On top of a robot's elbow, a platform carries two control boxes, the clamp bar of a hose conduit and two pipe clamps. From the elbow axis, x back, the housing below has its flat top at z 278, ends at x −98 and has M8 threads at x −82 and 125, y −225 and 40. The boxes cover x −186 to 112, y −214 to 28, and x −370 to −230, y −52 to 88. Their contents need M5 threads at x −130, 56, y −150, −40; x −30, 70, y −12, 10; and x −336, −276, y −14, 50. The bar needs M6 at x −246, −208, y −146, −126, and the clamps, which hang underneath, M6 at x −265, −225, y −40, 72. About 100 N of weight and inertia acts on the overhang, and mass here loads the shoulder; 400 a year.

All the interfaces lie in one plane, so the deck is a flat plate: 6 mm aluminium 6061-T6, laser-cut, tapped and painted.

Thickness comes from the threads rather than the load. The overhang asks 100 N × 0.2 m = 20 N m at the housing's edge, where a window leaves about 300 mm of plate, so the stress is 20,000 / (300 × 6² / 6) = 11 MPa. But M5 and M6 screws need about a diameter of thread, and 6 mm gives it without nuts underneath.

The plate weighs about 2.7 kg, where steel of that thickness would weigh almost 8.

Its outline is an L, 549 x 352 mm, that follows the two boxes and leaves out the corner that carries nothing. There is a window of 135 x 60 mm under the large box.

The part in build123d (millimetres):

```python
"""Deck."""

import math
from typing import NamedTuple
from build123d import *
from build123d.topology import SkipClean

METRIC = {3: (0.5, 3.4, 5.5, 2.5, 6.5), 4: (0.7, 4.5, 7, 3, 8), 5: (0.8, 5.5, 8.5, 4, 10), 6: (1, 6.6, 10, 5, 11), 8: (1.25, 9, 13, 6, 15),
          10: (1.5, 11, 16, 8, 18), 12: (1.75, 13.5, 18, 10, 20), 16: (2, 17.5, 24, 14, 26), 20: (1.5, 20.5)}      # M20 is a fine thread


class Flat(NamedTuple):
    """A milled face: what stands above it within the box is taken off, to the cutter's radius in the corners."""
    name: str
    way: str
    level: float
    box: tuple
    stock: float = 4
    cutter: float = 50


class Bore(NamedTuple):
    """A round seat or recess, opened from the size "rough"; a fit has a lead-in."""
    name: str
    way: str
    level: float
    d: float
    depth: float
    rough: float = 0
    at: tuple = (0, 0)
    fit: bool = False


class Holes(NamedTuple):
    """Drilled holes; kind is "drill", "tap" (d is the thread), "ream", "flat" (a spot face or counterbore) or "dimple" (it ends in the drill's point)."""
    name: str
    way: str
    level: float
    points: list
    d: float
    depth: float
    kind: str = "drill"


class Keyseat(NamedTuple):
    """A keyway in a shaft, sunk to "level"; "ends" are the centres of its round ends."""
    name: str
    way: str
    level: float
    ends: list
    width: float


class Bolts(NamedTuple):
    """ISO 4762 screws through a thickness "grip" into the face at "level"; their heads look toward "way"."""
    name: str
    way: str
    level: float
    points: list
    m: int
    length: float
    grip: float

    def above(self, height):
        return self.level + (height if self.way[0] == "+" else -height)

    @property
    def back(self):
        return ("-" if self.way[0] == "+" else "+") + self.way[1]

    def tapped(self, more=0):
        return Holes(self.name, self.way, self.level, self.points, self.m, math.ceil(self.length - self.grip + 2 * METRIC[self.m][0]) + more, "tap")

    def clear(self, more=1):
        return Holes(self.name, self.back, self.level, self.points, METRIC[self.m][1], self.grip + more)

    def seats(self, depth, d=None):
        return Holes(self.name, self.way, self.above(self.grip + depth), self.points, d or METRIC[self.m][4], depth, "flat")

    def heads(self):
        return [spot(self.way, self.above(self.grip), *p) for p in self.points]


def grid(us, vs):
    return [(u, v) for u in us for v in vs]


def spot(way, level, u=0, v=0):
    """The place at (u, v) on that level, its z toward "way"."""
    sign = 1 if way[0] == "+" else -1
    at, x_dir, z_dir = {"X": ((level, u, v), (0, 1, 0), (sign, 0, 0)), "Y": ((u, level, v), (1, 0, 0), (0, sign, 0)), "Z": ((u, v, level), (1, 0, 0), (0, 0, sign))}[way[1]]
    return Plane(at, x_dir, z_dir).location


LEAD_IN = 0.8
CASE_TOP = 278
DECK_BOLTS = Bolts("deck screws", "+Z", CASE_TOP, grid((-82, 125), (-225, 40)), 8, 20, 6)
KEY_H = 3
DECK_T = 6
BOX_T = 1.2
DECK_TOP = CASE_TOP + DECK_T
DECK = [(-262, -256), (177, -256), (177, 96), (-372, 96), (-372, -62), (-262, -62)]
MODULE_FOOT = 5.5
VALVE_BOLTS = Bolts("valve box screws", "+Z", DECK_TOP, grid((-130, 56), (-150, -40)), 5, 12, BOX_T + MODULE_FOOT)
MODULE_BOLTS = Bolts("small box screws", "+Z", DECK_TOP, grid((-336, -276), (-14, 50)), 5, 12, BOX_T + MODULE_FOOT)
SWITCH_BOLTS = VALVE_BOLTS._replace(name="Ethernet switch screws", points=grid((-30, 70), (-12, 10)))
ROD_AT = (-245, CASE_TOP - 22)
ROD_CLAMP_Y = (-40, 72)
ROD_BOLTS = Bolts("rod clamp screws", "-Z", CASE_TOP, grid((ROD_AT[0] - 20, ROD_AT[0] + 20), ROD_CLAMP_Y), 6, 45, 39)
BAR_T = 8
BAR_Y = (-156, -116)
BAR_BOLTS = Bolts("clamp bar screws", "+Z", DECK_TOP, grid((-246, -208), (BAR_Y[0] + 10, BAR_Y[1] - 10)), 6, 14, BAR_T)
DECK_CUTS = [VALVE_BOLTS.tapped(), MODULE_BOLTS.tapped(), SWITCH_BOLTS.tapped(), BAR_BOLTS.tapped(), Holes("rod clamp screws", "+Z", DECK_TOP, ROD_BOLTS.points, 6, DECK_T + 2, "tap")]
PLANES = {"X": Plane.YZ, "Y": Plane.XZ, "Z": Plane.XY}


def outline(points=(), circles=(), boxes=(), r=0):
    """A sketch of a polygon, circles (u, v, radius) and boxes (u0, v0, u1, v1) in one, its corners rounded to r."""
    with BuildSketch() as sketch:
        if points:
            turn = sum(a[0] * b[1] - a[1] * b[0] for a, b in zip(points, [*points[1:], points[0]]))
            Polygon(*(points if turn > 0 else points[::-1]), align=None)
        for u, v, radius in circles:
            with Locations((u, v)):
                Circle(radius)
        for u0, v0, u1, v1 in boxes:
            with Locations(((u0 + u1) / 2, (v0 + v1) / 2)):
                Rectangle(u1 - u0, v1 - v0)
        if r:
            fillet([v for v in sketch.vertices() if is_corner(sketch.edges(), Vector(v))], r)
    return sketch.sketch


def slot(a, b, width):
    """A sketch with round ends about the points a and b."""
    with BuildSketch() as sketch:
        with Locations(((a[0] + b[0]) / 2, (a[1] + b[1]) / 2)):
            SlotCenterToCenter(math.dist(a, b), width, rotation=math.degrees(math.atan2(b[1] - a[1], b[0] - a[0])))
    return sketch.sketch


def is_corner(edges, at):
    ways = [e % t for e in edges for t in (0, 1) if ((e @ t) - at).length < 1e-5]
    return len(ways) == 2 and ways[0].cross(ways[1]).length > 0.02


def slab(axis, sketch, start, end, draft=0, edge=0):
    """The sketch drawn along an axis from start to end, with draft, its far edge rounded."""
    way = Vector(*(math.copysign(axis == a, end - start) for a in "XYZ"))
    faces = [Pos(Vector(*(start * (axis == a) for a in "XYZ"))) * PLANES[axis].location * f for f in sketch.faces()]
    with BuildPart() as piece:
        for f in faces:
            extrude(f if f.normal_at().dot(way) > 0 else -f, abs(end - start), taper=draft)
        if edge:
            fillet(piece.faces().sort_by(Axis((0, 0, 0), way))[-1].edges(), edge)
    return piece.part


def turned(axis, profile, at=(0, 0), r=0):
    """A profile of (radius, level) points turned about an axis through "at"; r rounds the corners that are off the axis."""
    with BuildSketch(Plane.XZ) as sketch:
        Polygon(*profile, align=None)
        if r:
            fillet([v for v in sketch.vertices() if v.X > 1e-6], r)
    with BuildPart() as piece:
        revolve(sketch.sketch, Axis.Z)
    return piece.part.moved(spot("+" + axis, 0, *at))


def drill_depth(holes):
    """Depth of the full diameter that the drill leaves."""
    return holes.depth + {"tap": 2 * METRIC.get(holes.d, (1,))[0], "ream": 1}.get(holes.kind, 0)


def cutter_shape(cut):
    """What a feature takes away."""
    if isinstance(cut, Flat):
        top = cut.level + (cut.stock + 1) * (1 if cut.way[0] == "+" else -1)
        narrow = min(cut.box[2] - cut.box[0], cut.box[3] - cut.box[1])
        return [slab(cut.way[1], outline(boxes=[cut.box], r=min(cut.cutter, narrow - 0.1) / 2), cut.level, top)]
    if isinstance(cut, Keyseat):
        return [slab(cut.way[1], slot(*cut.ends, cut.width), cut.level, cut.level + KEY_H * (1 if cut.way[0] == "+" else -1))]
    r = cut.d / 2
    if isinstance(cut, Bore):
        mouth = [(r, -LEAD_IN), (r + LEAD_IN, 0), (0, 0)] if cut.fit else [(r, 0), (0, 0)]
        return [spot(cut.way, cut.level, *cut.at) * turned("Z", [(0, -cut.depth), (r, -cut.depth), *mouth])]
    core = r - METRIC[cut.d][0] / 2 if cut.kind == "tap" else r
    floor = [(0, -drill_depth(cut) - 0.3 * cut.d * (cut.kind == "dimple")), (core, -drill_depth(cut))] + ([(core, -cut.depth), (r, -cut.depth)] if cut.kind == "tap" else [])
    shape = turned("Z", [*floor, (r, 0), (0, 0)])
    return [spot(cut.way, cut.level, *p) * shape for p in cut.points]


def machine(piece, cuts):
    """Takes the features out of the piece that is being built: faces and bores one by one, then spot faces, then holes."""
    part, holes = piece.part, [c for c in cuts if isinstance(c, Holes)]
    lots = [[c] for c in cuts if c not in holes] + [[c for c in holes if c.kind == "flat"], [c for c in holes if c.kind != "flat"]]
    with SkipClean():
        for lot in filter(None, lots):
            part = part.cut(*(shape for cut in lot for shape in cutter_shape(cut)))
    add(part, mode=Mode.REPLACE)


def pierced(shape, *holes):
    """The sketch less round holes (points, diameter) and other sketches."""
    with BuildSketch() as sketch:
        add(shape)
        for hole in holes:
            if isinstance(hole, tuple):
                with Locations(*hole[0]):
                    Circle(hole[1] / 2, mode=Mode.SUBTRACT)
            else:
                add(hole, mode=Mode.SUBTRACT)
    return sketch.sketch


def passing(bolts):
    return bolts.points, METRIC[bolts.m][1]


def deck_blank():
    return pierced(outline(DECK, r=8), passing(DECK_BOLTS), outline(boxes=[(-105, -125, 30, -65)], r=20))


blank = deck_blank()
axis = "Z"
start = CASE_TOP
end = DECK_TOP
cuts = DECK_CUTS

with BuildPart() as piece:
    add(slab(axis, blank, start, end))
    machine(piece, cuts)

result = piece.part
```
